A floor jack rests at the rear on two swivelling casters, and this part joins each caster to the jack's flat steel side plate. The swivel axis is vertical, 51 mm out from the plate's outer face. A ball race 46 mm across bears upward on the part, 83 mm above the floor, and a stem with an M12 thread comes up through it to a spring washer and nut. Below, a fork turns 14.5 mm under the race's seat. It carries a wheel 56 mm in diameter and 26 wide, whose axle trails 18 mm, and the wheel must swing full circle. An 18 mm screw head stands 14.5 mm out from the plate, 29 mm to one side of the axis and 18 mm below the seat, and must stay reachable from below. The caster pushes up with 6.5 kN at most. Left and right sides together need 8,000 a year.

The load is a cantilever: with the wheel turned outward, 6.5 kN acts 69 mm from the side plate, or 449 Nm. A flat 5 mm shelf, 100 mm wide, would see about 1,080 MPa there. I therefore press a shell from 5 mm S355 plate, with skirts 43 mm deep at the plate, which brings the stress to about 95 MPa.

The skirts rise to 16 mm at the outer end, so that the fork turns beneath them. The shell narrows from 100 to 76 mm outward, where the moment falls. Its back and underside are open: the back edges are welded to the side plate, and the screw head is reached from below.

The top edge has a 12 mm outside radius, kind to the press tool, which still leaves a flat for the 46 mm race. The plan corners have 20 mm. The 12.5 mm stem hole is pierced after forming, so that drawing doesn't pull it out of place. The shape is symmetrical, so one tool serves both sides.

CAD program (CadQuery, mm):

```python
"""Caster bracket.

z = 0 is its top, 5 mm above the race's seat and 88 mm above the floor; the stem's axis is at x = 0.
STEM, INSIDE and OUTSIDE are places on the whole jack: x from its front axle, y from its middle.
"""

import cadquery as cq

PLATE_T = 6
INSIDE = 80
OUTSIDE = INSIDE + PLATE_T
STEM = (485, 137)
BRACKET_T = 5
BRACKET_R = 12
BRACKET_W, BRACKET_L, SKIRT = (100, 76), 86, (43, 16)


def bracket_form(inset):
    """The caster bracket's outer face, or a face so far inside it; the side plate is at y = 0."""
    root, tip = BRACKET_W[0] / 2, BRACKET_W[1] / 2
    back = root + (root - tip) * 0.4
    profile = (
        cq.Workplane("XY", origin=(0, 0, -inset))
        .moveTo(-tip, BRACKET_L - 8)
        .lineTo(-back, -31)
        .lineTo(back, -31)
        .lineTo(tip, BRACKET_L - 8)
        .threePointArc((0, BRACKET_L), (-tip, BRACKET_L - 8))
        .close()
    )
    if inset:
        profile = profile.offset2D(-inset)
    return (
        profile.extrude(inset - 60)
        .edges("|Z").edges(">Y").fillet(20 - inset)
        .faces(">Z").edges("not <Y").fillet(BRACKET_R - inset)
    )


# the skirt deepens toward the side plate
skirt = (
    cq.Workplane("YZ")
    .polyline([(0, 1), (0, -SKIRT[0]), (8, -SKIRT[0]), (58, -SKIRT[1]), (BRACKET_L + 1, -SKIRT[1]), (BRACKET_L + 1, 1)])
    .close()
    .extrude(BRACKET_W[0], both=True)
    .edges(cq.selectors.NearestToPointSelector((0, 58, -SKIRT[1])))
    .fillet(50)
)

bore = cq.Workplane("XY", origin=(0, STEM[1] - OUTSIDE, 0)).circle(12.5 / 2).extrude(-BRACKET_T)

result = bracket_form(0).cut(bracket_form(BRACKET_T)).intersect(skirt).cut(bore)
```
